- Body of a three-jaw scroll chuck on a dividing head. Datum: its back face.
- Spindle: flat flange with three M10 threads on a 190.5 mm circle, and a central nose, 119.8 mm across, that stands 15 mm into the chuck. Three radial M10 screws, 8 mm from the datum, push on the nose through 8 mm studs and shift the chuck 0.1 mm to true it.
- Scroll: 165 mm across, 92 mm bore, 38 to 54 mm from the datum.
- Jaws: 28 mm wide, with a 20 mm waist from 61 to 68 mm. They slide radially.
- Pinions: three, between the jaws, with radial axes at 30 mm. Journals are 28 mm near the rim and 12 mm near the centre, with teeth between them. An M6 pin from the back, 94 mm from the chuck's axis, enters a groove in each and keeps it in; its 9 mm head is sunk below the back face.
- Cover: closes the back behind the scroll, on three M6 screws.
- Oil cup: 16 mm across and 20 mm long, pressed into the front 73 mm from the axis, to oil the scroll.
- A 55 mm bar passes through.
- Loads: 80 N m at a pinion, about 25 kN total grip (estimate, to be tested), 2,000 N cutting force.
- The top jaws slide across the front, their undersides 76 mm from the datum. 600 a year; chips and coolant.

Scroll, jaws and pinions must agree with one another, so one piece guides them all. It is turned from C45, which can be induction hardened where the jaws slide, then ground.

The back is hollowed to 166 mm around a hub, ground to leave the scroll 0.01 mm of play. In front of the hollow stands a 21 mm plate with the jaw ways. Rails 7 mm thick enter the jaws' waists and keep them from tipping under the grip. The ways run out through the rim, so a T-slot cutter can enter.

Each pinion bears in 22 mm of outer wall and again in the hub. Its teeth lie between, so their force cannot tip it.

The bolts sit between jaws and pinions, in 11 mm holes that leave room for truing. Their 17 mm counterbores set the diameter: 210 mm leaves 1.25 mm of metal outside them. The body is 75 mm high, and its 63 mm bore passes the bar.

CAD program (CadQuery, mm):

```python
"""Chuck body."""

import cadquery as cq

EDGE = 0.5
CLOSE = 0.01  # the play of a face that is ground to suit its measured mate
THIRDS = (0, 120, 240)
COARSE = {4: 0.7, 5: 0.8, 6: 1, 8: 1.25, 10: 1.5, 12: 1.75}
CLEAR = {4: 4.5, 5: 5.5, 6: 6.6, 8: 9, 10: 11, 12: 12.5}
SUNK = {5: 10, 6: 11, 8: 14, 10: 17}

BORE = 63
CHUCK_D = 210
CHUCK_H = 75
BOLT_PCD = 190.5
BOLT_A = 40
BOLT_SEAT = 64.5
PINION_A = 60
POCKET_D, POCKET_Z, BOSS_D, BOSS_Z, LID_PCD = 166, 54, 92, 22, 79
CUP_D = 16
CUP_L = 20
CUP_AT = (-73, 0)
CENTRING_Z = 8
JAW_W = 28
WAIST_W = 20
RAIL_Z = (61, 68)
SCROLL_Z = (41.5, 50)
BEVEL_Z = 30
CROWN_R = 63
PINION_D = 28
PILOT_D = 12
PILOT_R = 38
PIN_R = 94
PIN_SEAT = (10, 6)
JAW_WAYS = [(JAW_W + 0.4, SCROLL_Z[1] - 0.3, RAIL_Z[0]), (WAIST_W, *RAIL_Z), (JAW_W + 0.4, RAIL_Z[1], CHUCK_H)]  # width, from, to


def holes(d, z0, z1, pcd, start=0):
    """Three upright holes from z0 to z1 on a pitch circle."""
    return (
        cq.Workplane("XY", origin=(0, 0, z0))
        .polarArray(pcd / 2, start, 360, 3)
        .circle(d / 2)
        .extrude(z1 - z0)
    )


def cut_thirds(body, tool, start=0):
    """Cut the tool, drawn along +x, at three angles about the axis."""
    for a in THIRDS:
        body = body.cut(tool.rotate((0, 0, 0), (0, 0, 1), start + a))
    return body


def radial(d, r0, r1, z):
    """A rod along +x from r0 to r1."""
    return cq.Workplane("YZ", origin=(r0, 0, z)).circle(d / 2).extrude(r1 - r0)


# the turned body, with its pocket around the boss
outer, bore, pocket, boss = CHUCK_D / 2, BORE / 2, POCKET_D / 2, (BOSS_D - CLOSE) / 2
part = (
    cq.Workplane("XZ")
    .polyline([
        (pocket + EDGE, 0),
        (outer - EDGE, 0),
        (outer, EDGE),
        (outer, CHUCK_H - EDGE),
        (outer - EDGE, CHUCK_H),
        (bore + EDGE, CHUCK_H),
        (bore, CHUCK_H - EDGE),
        (bore, BOSS_Z + EDGE),
        (bore + EDGE, BOSS_Z),
        (boss, BOSS_Z),
        (boss, POCKET_Z),
        (pocket, POCKET_Z),
        (pocket, EDGE),
    ])
    .close()
    .revolve(360, (0, 0, 0), (0, 1, 0))
)

# jaw ways
for width, z0, z1 in JAW_WAYS:
    way = cq.Workplane("XY", origin=(0, 0, z0)).box(CHUCK_D, width, z1 - z0, centered=(False, True, False))
    part = cut_thirds(part, way)

# pinions and their pilots
part = cut_thirds(part, radial(PINION_D, CROWN_R, CHUCK_D, BEVEL_Z), PINION_A)
part = cut_thirds(part, radial(PILOT_D, PILOT_R - 2, CROWN_R, BEVEL_Z), PINION_A)
part = cut_thirds(part, radial(PILOT_D - 0.3, PILOT_R - 3, CROWN_R, BEVEL_Z), PINION_A)

# centring screws
part = cut_thirds(part, radial(10, CROWN_R, CHUCK_D, CENTRING_Z))

# pinion pins
part = part.cut(holes(6, 0, BEVEL_Z, 2 * PIN_R, PINION_A))
part = part.cut(holes(PIN_SEAT[0], 0, PIN_SEAT[1], 2 * PIN_R, PINION_A))

# holes for cap screws, counterbored from the top to the seat
part = part.cut(holes(CLEAR[10], 0, CHUCK_H, BOLT_PCD, BOLT_A))
part = part.cut(holes(SUNK[10], BOLT_SEAT, CHUCK_H, BOLT_PCD, BOLT_A))

# blind threads for the lid, with two pitches of drilled hole under them
part = part.cut(holes(6, BOSS_Z, BOSS_Z + 12, LID_PCD))
part = part.cut(holes(6 - COARSE[6], BOSS_Z, BOSS_Z + 12 + 2 * COARSE[6], LID_PCD))

# cup
part = part.cut(
    cq.Workplane("XY", origin=(*CUP_AT, CHUCK_H - CUP_L)).circle(CUP_D / 2).extrude(CUP_L)
)
part = part.cut(
    cq.Workplane("XY", origin=(*CUP_AT, POCKET_Z)).circle((CUP_D - 4) / 2).extrude(CHUCK_H - POCKET_Z)
)

result = part
```
